Four aluminium sheet blades of a foam generator's fan need a centre that holds them on a 16 mm shaft at 2,000 rpm. The shaft has a shoulder at the front, a 5 x 5 x 16 mm key that stands 2 mm proud, centred 20 mm behind the shoulder, and an M12 thread that begins 36 mm behind it. Each blade's root is 4 mm thick and 52 mm wide, starts 42 mm from the axis, and stands at 25 degrees to the plane of rotation. Seen from behind, the fan turns anticlockwise, and it must blow forward. A blade pulls outward with 2.1 kN and the shaft delivers 6 N m, in air wet with foam. The fan draws through a 564 mm duct, which the hub should block as little as possible; 40 are needed a year.

Four slanted slots in a plain turned disc hold the blades at the right angle while they are welded, so no jig has to set the pitch. They also centre the blades. Slots open at both ends would be 78 mm long at the floor, and a 52 mm root could slide 13 mm either way, so each slot is closed at both ends. Its straight part is as long as the root, and its ends are round, as a 4 mm cutter leaves them; there the root's corners stop it within 0.6 mm of the middle. The welded fan must still be balanced before it is anodised. I use 6061-T6, which welds to aluminium blades, and anodise the finished fan. The weld must run all round each root, ends included, or acid from the anodising stays in the slot and eats the joint.

The diameter is 110 mm. It gives each root up to 13 mm of slot depth and blocks under 4% of the duct. The slots are 4.2 mm wide, so a 4 mm root slides in with little play.

Length follows from the shaft: 40 mm covers the start of the thread, 36 mm behind the shoulder, so the nut clamps the hub. At 25 degrees, a slot spreads over 26 mm along the axis, so both end faces stay whole, by about 7 mm.

The key carries 6 / 0.008 = 750 N on 2 x 11 mm, or 34 MPa, which aluminium bears easily.

The part in FreeCAD (millimetres):

```python
"""Fan hub. Its rear face lies at z = 0; the shaft's shoulder meets its front face at z = 40."""

import FreeCAD as App
import Part
from FreeCAD import Vector

FAN_SEAT = 16
FAN_KEY = (5, 5, 16)
FAN_HUB_D = 110
FAN_HUB_L = 40
BLADES = 4
BLADE_T = 4
BLADE_ROOT = 42
BLADE_ANGLE = 25
BLADE_TANG = 26  # half the width of a blade's root


def sleeve(bore, outside, length, edge=0.3):
    tube = Part.makeCylinder(outside / 2, length).cut(Part.makeCylinder(bore / 2, length))
    rims = [e for e in tube.Edges if isinstance(e.Curve, Part.Circle)]
    return tube.makeChamfer(edge, rims)


def keyway(width, to):
    return Part.makeBox(to, width, FAN_HUB_L, Vector(0, -width / 2, 0))


def blade_slot():
    r = (BLADE_T + 0.2) / 2
    a = Vector(-BLADE_TANG, BLADE_ROOT, -r)
    b = Vector(BLADE_TANG, BLADE_ROOT, -r)
    c = Vector(BLADE_TANG, BLADE_ROOT, r)
    d = Vector(-BLADE_TANG, BLADE_ROOT, r)
    profile = Part.Wire([
        Part.LineSegment(a, b).toShape(),
        Part.Arc(b, Vector(BLADE_TANG + r, BLADE_ROOT, 0), c).toShape(),
        Part.LineSegment(c, d).toShape(),
        Part.Arc(d, Vector(-BLADE_TANG - r, BLADE_ROOT, 0), a).toShape(),
    ])  # closed at both ends, to centre the root
    return Part.Face(profile).extrude(Vector(0, FAN_HUB_D, 0))


FAN_KEYWAY_TO = FAN_SEAT / 2 + 2.3
BLADE_SEATS = [
    App.Placement(
        Vector(0, 0, FAN_HUB_L / 2),
        App.Rotation(Vector(0, 0, 1), k * 360 / BLADES) * App.Rotation(Vector(0, 1, 0), 180 + BLADE_ANGLE),
    )
    for k in range(BLADES)
]


def make_fan_hub():
    hub = sleeve(FAN_SEAT, FAN_HUB_D, FAN_HUB_L, 0.5)
    hub = hub.cut(keyway(FAN_KEY[0], FAN_KEYWAY_TO))
    slot = blade_slot()
    for seat in BLADE_SEATS:
        hub = hub.cut(slot.transformed(seat.toMatrix()))
    return hub


result = make_fan_hub()
Part.show(result)
```
